Each loading station of a bench-height machine has a small control box with a sloping top. This piece closes that top and holds the buttons. Datum: middle of the sloping face; x across.

- Box: face 120 × 57 mm, opening 100 × 49 mm, M3 threads at (±55, ±22).
- Three panel buttons in one row, each with a 16 mm thread, an 18 mm bezel and a 19 mm hexagon nut behind. One may be an emergency stop with a 25 mm head.
- A gloved finger must find one button without touching the next.
- It comes off, buttons and all, when a belt is tensioned through the box.
- Hands and light dust; 400 a year.

This is a flat cover, so it is cut by laser from 2 mm 5052 sheet and anodised against wear from hands. There is no fold and no thread: the buttons bring their own nuts, and the box has the threads.

The outline is 119 × 55 mm with 1.5 mm corners. That keeps every edge inside the box's face, so a small shift on the screws leaves nothing standing over.

Button pitch is the real choice. At 36 mm the outer nuts reach 36 + 11 = 47 mm from the middle, 3 mm inside the opening. A wider row would soon put them on the box's wall. Between the stop's 25 mm head and the next bezel there remain 36 - 12.5 - 9 = 14.5 mm for a finger.

The holes are 16.2 mm for the buttons and 3.4 mm for four M3 screws at the corners. Undo those, and plate and buttons lift away together.

The part in OpenSCAD (millimetres):

```openscad
// Button plate.

$fn = 96;

eps = 0.01;
clearance_3 = 3.4;
box_w = 120;
box_d = 55;
box_plate_t = 2;
button_pitch = 36;
button_hole = 16.2;
box_plate_screws = [for (sx = [-1, 1], sy = [-1, 1]) [sx * 55, sy * 22]];

module centred(width, height, radius) {
    offset(r = radius)
        square([width - 2 * radius, height - 2 * radius], center = true);
}

module drill(places, d, depth) {
    for (p = places)
        translate([p[0], p[1], -eps])
            cylinder(d = d, h = depth + 2 * eps);
}

difference() {
    linear_extrude(height = box_plate_t)
        centred(box_w - 1, box_d, 1.5);
    drill([for (k = [-1, 0, 1]) [k * button_pitch, 0]], button_hole, box_plate_t);
    drill(box_plate_screws, clearance_3, box_plate_t);
}
```
